- It covers one end of a wound rotor core and keeps the live end turns away from core and shaft.
- Datum: the core's end face, z outward, a tooth at 0°.
- Core: 23 mm across; twelve slots between 1.5 mm teeth, flat top at radius 10.4, mouth 1.4, root radius 0.65 centred at 5.41.
- Core holes: 1 mm, at radius 3.6 and 0°, 120°, 240°. Joining pegs, 1 mm wide and 0.25 proud, stand halfway between them on one end of the core.
- Slot liners end at z 2.6.
- End turns lie round the shaft, up to z 4.8 beside it.
- Next piece on the shaft: z 6.0 at one end of the core, 6.6 at the other.
- Shaft: 3.175 mm journal, then a 3.28 mm knurl.
- Creepage at least 2.5 mm; 15,600 rpm.
- 1,000,000 a year; one version for both ends.

The winder pulls wire tight over this piece, and it lies against live coils, so it is moulded in flame-retardant glass-filled nylon.

Its star follows the core's slots, so the liners pass through. It is 22.8 mm across, which keeps it 0.1 mm inside the core. At 2 mm thick, it leaves the liners 0.6 mm proud.

A hub, 6.2 mm across, rises to z 6.0. From the end turns, creepage runs 1.2 mm up the hub and 1.4 mm across its end to the shaft: 2.6 mm.

The 3.25 mm bore is 0.03 mm tight on the knurl, a light grip that suits nylon. Three 0.9 mm pegs clock it to the core. Three pockets, 0.35 mm deep, clear the core's joining pegs, so the same moulding fits either end.

CAD program (build123d, mm):

```python
"""End insulator. Its pegs clock it to the pack, and its hub keeps the end turns 2.6 of creepage from the shaft."""

import math
from build123d import *

LEAD_IN = 0.3  # chamfer at the mouth of the bore, which is pushed over the shaft
RESIN_BORE = 3.25
RING_CHAMFER = 0.2
LOCKS = 3
LOCK_R = 3.6
PEG_D, PEG_L, POCKET_D, POCKET_H = 0.9, 1.2, 1.2, 0.35
SLOTS, TOOTH_W, SLOT_ROOT, SLOT_TOP, SLOT_MOUTH, SLOT_CORNER = 12, 1.5, 0.65, 10.4, 1.4, 0.25
INSULATOR_D, INSULATOR_T, INSULATOR_HUB_D, INSULATOR_HUB_L = 22.8, 2, 6.2, 4
SLOT_PITCH = 360 / SLOTS
DRAFT = 0.6
LOCK_ANGLE = 180 / LOCKS
HALF_SLOT = math.radians(SLOT_PITCH / 2)
SLOT_ROOT_X = (TOOTH_W / 2 + SLOT_ROOT) / math.sin(HALF_SLOT)
UP = (Align.CENTER, Align.CENTER, Align.MIN)
DOWN = (Align.CENTER, Align.CENTER, Align.MAX)


def slot_room(inset, top):
    """One slot along +x between parallel teeth, so far inside the iron, from its round root up to x = top."""
    r = SLOT_ROOT - inset
    x, y = SLOT_ROOT_X - r * math.sin(HALF_SLOT), r * math.cos(HALF_SLOT)
    wide = y + (top - x) * math.tan(HALF_SLOT)
    with BuildSketch() as room:
        with BuildLine():
            Polyline((x, -y), (top, -wide), (top, wide), (x, y))
            ThreePointArc((x, y), (SLOT_ROOT_X - r, 0), (x, -y))
        make_face()
    return room.sketch


def star(d, bore):
    """The armature's section: twelve teeth with their tips."""
    with BuildSketch() as slot:
        add(slot_room(0, SLOT_TOP))
        with Locations((SLOT_TOP, 0)):
            Rectangle(d - SLOT_TOP, SLOT_MOUTH, align=(Align.MIN, Align.CENTER))
        fillet(slot.vertices().filter_by(lambda v: abs(v.X - SLOT_TOP) < 1e-6), SLOT_CORNER)
    with BuildSketch() as section:
        Circle(d / 2)
        Circle(bore / 2, mode=Mode.SUBTRACT)
        with PolarLocations(0, SLOTS):
            add(slot.sketch, mode=Mode.SUBTRACT)
    return section.sketch


with BuildPart() as insulator:
    extrude(star(INSULATOR_D, RESIN_BORE).rotate(Axis.Z, SLOT_PITCH / 2), INSULATOR_T)
    with BuildSketch(Plane.XY.offset(INSULATOR_T)):
        Circle(INSULATOR_HUB_D / 2)
    extrude(amount=INSULATOR_HUB_L, taper=DRAFT)
    Hole(RESIN_BORE / 2)
    chamfer(insulator.edges().filter_by(GeomType.CIRCLE).filter_by(lambda e: abs(e.radius - RESIN_BORE / 2) < 1e-6).sort_by(Axis.Z)[0], LEAD_IN)
    with PolarLocations(LOCK_R, LOCKS):
        Cylinder(PEG_D / 2, PEG_L, align=DOWN)
    chamfer(insulator.edges().group_by(Axis.Z)[0], RING_CHAMFER)
    with PolarLocations(LOCK_R, LOCKS, LOCK_ANGLE):  # room for the last lamination's interlocks
        Cylinder(POCKET_D / 2, POCKET_H, align=UP, mode=Mode.SUBTRACT)

result = insulator.part
```
